A 7-inch touch panel is screwed to a flat aluminium back plate and needs a frame round it that hides its edges and protects the glass from side knocks. Measured from the panel's centre and the plate's front face, the panel is 165 x 100 mm, its glass is 13.5 mm out and its active area is 154 x 86 mm. The plate is 176 x 105 mm and 1.5 mm thick, with 2.5 mm holes at x ±85.5, y 45 and -48.5, open only from behind. Fingers must reach the whole active area, and the frame must not press on the glass. It tilts with the display on an indoor robot; we make 100 a year.

The plate carries the panel, so this frame carries only itself, and printed ABS is enough at 100 a year. Its outline matches the plate, 176 x 105 mm, and it is 16 mm deep.

The pocket is 166 x 101 mm, 0.5 mm clear of the panel all round. That leaves walls of 5 mm at the sides and 2 mm above and below. The screws go into the thick side walls: 1.7 mm pilot holes, drilled 9.5 mm deep from the back for 2.2 mm tapping screws, so the front stays plain.

The front rim is 2 mm thick and stands 0.5 mm off the glass, so tightening the frame doesn't load the panel. Its 160 x 87 mm window leaves 3 mm beside the active area and 0.5 mm above and below, and still covers the panel's edges. It prints on that front face, which puts the pocket upward and needs no support. A 0.5 mm chamfer breaks the front edge.

The part in CadQuery (millimetres):

```python
"""Display housing.

The origin lies on the display's tilt axis, with y up the screen and z out of it:
the panel's centre is at y = -33 and the plate's front face at z = 12.
"""

import cadquery as cq

SIDES = (-1, 1)
PILOT_D = 1.7
HOUSING_PILOT = 9.5
HOUSING_W, HOUSING_L, HOUSING_H, HOUSING_Y, HOUSING_Z, BEZEL_T = 176, 105, 16, -33, 12, 2
WINDOW, PANEL = (160, 87), (165, 100, 6)  # 7 inch panel

CARRIER_EARS = (-81.5, 12)
HOUSING_HOLES = [(s * 85.5, y) for s in SIDES for y in CARRIER_EARS]


def on_plate(y=0):
    return cq.Workplane("XY", origin=(0, y, HOUSING_Z))


housing = (
    on_plate(HOUSING_Y)
    .rect(HOUSING_W, HOUSING_L)
    .extrude(HOUSING_H)
    .edges("|Z")
    .fillet(2)
    .faces(">Z")
    .edges()
    .chamfer(0.5)
)
housing = housing.cut(on_plate(HOUSING_Y).rect(PANEL[0] + 1, PANEL[1] + 1).extrude(HOUSING_H - BEZEL_T))
housing = housing.cut(on_plate(HOUSING_Y).rect(*WINDOW).extrude(HOUSING_H))
housing = housing.cut(on_plate().pushPoints(HOUSING_HOLES).circle(PILOT_D / 2).extrude(HOUSING_PILOT))

result = housing
```
